The height joint of a motor tiller's handlebar has toothed discs that could pinch fingers and fill with soil. Design a cover for it from above. Datum: the centre of the handlebar tube, which crosses from left to right; x forward, dipping 10° below level as drawn.
- Tube: 22 mm in diameter. It may be drilled on top.
- The joint's axis is 63 mm forward, level with the tube; its discs are 60 mm in diameter.
- Steel side plates leave 56 mm between them; the cover goes in between.
- A 38 mm column leaves the joint forward, 15° below the x axis. The cover moves with the handlebar, which must be able to turn 15° up and 45° down from there. To turn, the handlebar first shifts 3 mm to the right, out of the teeth; the column stays.
- Above and behind there is free room.
- It must come off for cleaning with one common tool.
- Sun, rain, vibration, knocks.
- 4,000 a year.

This is a cover with no load to carry, of a rounded shape and needed in thousands, so I mould it in black PP, which is tough and sheds water. The grade must be stabilised against sunlight, as plain PP turns brittle outdoors. The wall is 2.5 mm nearly everywhere, for even cooling.

At the base it is 54 mm wide, which leaves nearly 1 mm to each side plate. The sides lean inward by about 2.5 degrees, so the cover leaves its mould and drops easily into place. Notches in them clear the tube and the toothed discs, and an arch of 22 mm radius in the front wall lets the column out, also while the handlebar is shifted to turn.

One tapping screw holds it to the top of the tube. The screw sits at the bottom of a round well, whose floor rests on the tube, so tightening doesn't bend the roof. The well is open to the rain: without a drain, water would stand 47 mm deep on the screw and seep into the drilled tube. So two 3 mm holes go through the floor, 6.3 mm before and behind the screw's centre, where the tube's round top already lies 2 mm lower. The well is 16 mm wide at its floor to make room for them, as 13 mm would leave only 1.75 mm round the 9.5 mm head. The floor dips forward as drawn and backward when the handlebar is set lower, so a single hole would leave a puddle round the screw. The side plates keep the cover from turning. Five shallow steps cross the rear slope, above a small lip.

The part in FreeCAD (millimetres):

```python
"""Hood. The origin lies 6 mm above the centre of the handlebar tube; x forward, y left, z up."""

import math

import FreeCAD as App
import Part
from FreeCAD import Vector

rosette_d = 60
handle_d = 22
hood_floor, hood_x = 5, 27


def rounded_outline(corners, radius, inset):
    """The outline at y = 50, moved inwards by inset; all but its two lowest corners are rounded."""
    points = [Vector(x, 50, z) for x, z in corners]
    lowest = min(p.z for p in points)
    path = []
    for i, point in enumerate(points):
        u = (point - points[i - 1]).normalize()
        v = (points[(i + 1) % len(points)] - point).normalize()
        inward = Vector(-u.z - v.z, 0, u.x + v.x)
        half = u.getAngle(v) / 2
        inward.normalize()
        corner = point + inward * (inset / math.cos(half))
        if point.z == lowest:
            path.append([corner])
            continue
        side = 1 if u.x * v.z - u.z * v.x > 0 else -1  # -1 where the outline is hollow
        r = radius - side * inset
        reach = r * math.tan(half)
        middle = corner + inward * (side * (r / math.cos(half) - r))
        path.append([corner - u * reach, middle, corner + v * reach])

    edges = []
    for i, part in enumerate(path):
        edges.append(Part.LineSegment(path[i - 1][-1], part[0]).toShape())
        if len(part) == 3:
            edges.append(Part.Arc(*part).toShape())
    return Part.Wire(edges)


def hood_form(inset=0):
    """What lies inside the hood's outer face, or inside its inner face; x forward."""
    corners = [(-55, -20), (105, -20), (102, 22), (38, 50), (12, 64), (-40, 39), (-53, 8)]
    outline = rounded_outline(corners, 7, inset)
    points = [(inset - hood_x - 0.5, -10), (hood_x + 0.5 - inset, -10), (hood_x - 3 - inset, 70), (inset + 3 - hood_x, 70)]
    section = Part.makePolygon([Vector(-120, y, z) for y, z in points + points[:1]])
    section = Part.Face(section).extrude(Vector(240, 0, 0))
    form = Part.Face(outline).extrude(Vector(0, -100, 0)).common(section).Solids[0]
    sides = [f for f in form.Faces if abs(f.CenterOfMass.y) > 15]
    form = form.makeFillet(5 - inset, [e for f in sides for e in f.Edges if e.CenterOfMass.z > -9.9])
    form = form.cut(Part.makeBox(400, 200, 50, Vector(-200, -100, -50)))

    z0 = hood_floor + 2.5 - inset
    r = 16 / 2 + inset
    form = form.cut(Part.makeCone(r, r + (70 - z0) * math.tan(math.radians(1.5)), 70 - z0, Vector(0, 0, z0)))
    if not inset:
        slope = math.tan(math.radians(3))
        added = []
        for k in range(5):  # steps across the rear slope
            y, z = -42.5 - 2.1 * k, 33 - 5 * k
            a, b, d = 3.9 / 2, 36 / 2, 4.8 * slope
            step = Part.makeWedge(-a, 0, -b, d - b, d - a, a, 4.8, b, b - d, a - d)
            step.rotate(Vector(0, 0, 0), Vector(1, 0, 0), 90)
            step.translate(Vector(y + 0.05, 0, z - 5))
            added.append(step)
        # the lip's corners are rounded about the corners of this rectangle
        a, b = 9 / 2 - 2, 42 / 2 - 2
        core = Part.makePolygon([Vector(x - 56.5, y, 0) for x, y in [(-a, -b), (a, -b), (a, b), (-a, b), (-a, -b)]])
        top = core.makeOffset2D(2 - 2.5 * slope)
        top.translate(Vector(0, 0, 2.5))
        lip = Part.makeLoft([core.makeOffset2D(2), top], True, True)
        added.append(lip)
        form = form.multiFuse(added).removeSplitter()
    return form


piece = hood_form().cut(hood_form(2.5))
piece = piece.cut(Part.makeCylinder(5.2 / 2, 70))
for x in (-6.3, 6.3):  # drain the well, clear of the screw's head
    piece = piece.cut(Part.makeCylinder(3 / 2, 70, Vector(x, 0, 0)))
for hand in (-1, 1):  # notches for the handlebar and the clamp
    y = hand * hood_x - 6
    piece = piece.cut(Part.makeCylinder(14, 12, Vector(0, y, hood_floor - handle_d / 2), Vector(0, 1, 0)))
    piece = piece.cut(Part.makeCylinder(rosette_d / 2 + 1.5, 12, Vector(63, y, -6), Vector(0, 1, 0)))
piece = piece.cut(Part.makeCylinder(22, 20, Vector(94, 0, -5), Vector(1, 0, 0)))

result = piece.removeSplitter()
Part.show(result)
```
